- Hinge pin at the rear of an air cylinder that works a gripper jaw. The cylinder rocks a few degrees at each grip.
- Cylinder fork: 70 mm over its two ears, 40 mm between them, with 16 mm holes.
- Between the ears stands a lug, 39.8 mm thick, with two self-lubricating bushes of 16 mm bore, each 15 mm long, one near each face.
- The pin must turn with the fork, so that the wear stays in the bushes.
- It goes in from one side, and must come out again for a change of cylinder.
- Greatest cylinder force: 1,870 N, push or pull.
- Spray and dust. 4,000 a year.

The standard fork sets the diameter at 16 mm, so I check that it is enough. Half the force, 935 N, acts about 16 mm from the nearer bush's middle: 15 N m, or 36 MPa in bending. C45 needs no heat treatment for that. The bushes see 935 / (16 x 15) = 4 MPa.

To make the pin turn with the fork, the first 7 mm under the head is 16.02 mm, and goes into the near ear with medium-strength retaining compound, once both are wiped free of oil. A press fit alone is not enough: the standard fork's holes are H9, 16.00 to 16.043 mm, so in the widest the pin is 0.023 mm loose and could turn in the ear. At 6 MPa the compound holds 17 N m, against at most 3 N m of friction from the bushes (1,870 N x 0.2 x 8 mm). The rest is 15.96 mm, so it slides through the bushes and the far ear.

A head of 22 x 4 mm stops it on one side. On the other, a groove for a 16 mm circlip starts 70.2 mm from the head, 0.2 mm beyond the fork. Remove the ring and the pin can be driven back out with a hammer and drift: the compound adds only about 2.1 kN (6 MPa x 352 mm2). The seat is cleaned and gets fresh compound each time the pin goes in. It is turned and grooved from bar, then blackened.

The part in OpenSCAD (millimetres):

```openscad
// Lug pin.

$fn = 96;

EDGE = 0.5;  // lead-in on turned edges
PRESS = 0.02;

// DIN 471: groove, slot
CIRCLIP_GROOVE = 15.2;
CIRCLIP_SLOT = 1.1;

REAR_CLEVIS = 70;  // width: ISO 15552 MP2
CLEVIS_PLAY = 0.2;
CLEVIS_BUSH = 16;

PIN_D = CLEVIS_BUSH - 0.04;
SEAT_D = CLEVIS_BUSH + PRESS;
SEAT_LONG = 7;
HEAD_D = 22;
HEAD_HIGH = 4;
PIN_END = -REAR_CLEVIS - 4;


// The groove of a circlip that bears on a face at z.
module clip_groove(z) {
    translate([CIRCLIP_GROOVE / 2, z - CIRCLIP_SLOT])
        square([3, CIRCLIP_SLOT]);
}


// The half section (r, z), its outer corners broken.
module outline() {
    polygon([
        [0, PIN_END],
        [PIN_D / 2 - EDGE, PIN_END],
        [PIN_D / 2, PIN_END + EDGE],
        [PIN_D / 2, -SEAT_LONG],
        [SEAT_D / 2, -SEAT_LONG],
        [SEAT_D / 2, 0],
        [HEAD_D / 2 - EDGE, 0],
        [HEAD_D / 2, EDGE],
        [HEAD_D / 2, HEAD_HIGH - EDGE],
        [HEAD_D / 2 - EDGE, HEAD_HIGH],
        [0, HEAD_HIGH]
    ]);
}


// the 7 mm under its head go into the fork's ear with medium-strength retaining compound
rotate_extrude()
    difference() {
        outline();
        clip_groove(-REAR_CLEVIS - CLEVIS_PLAY);
    }
```
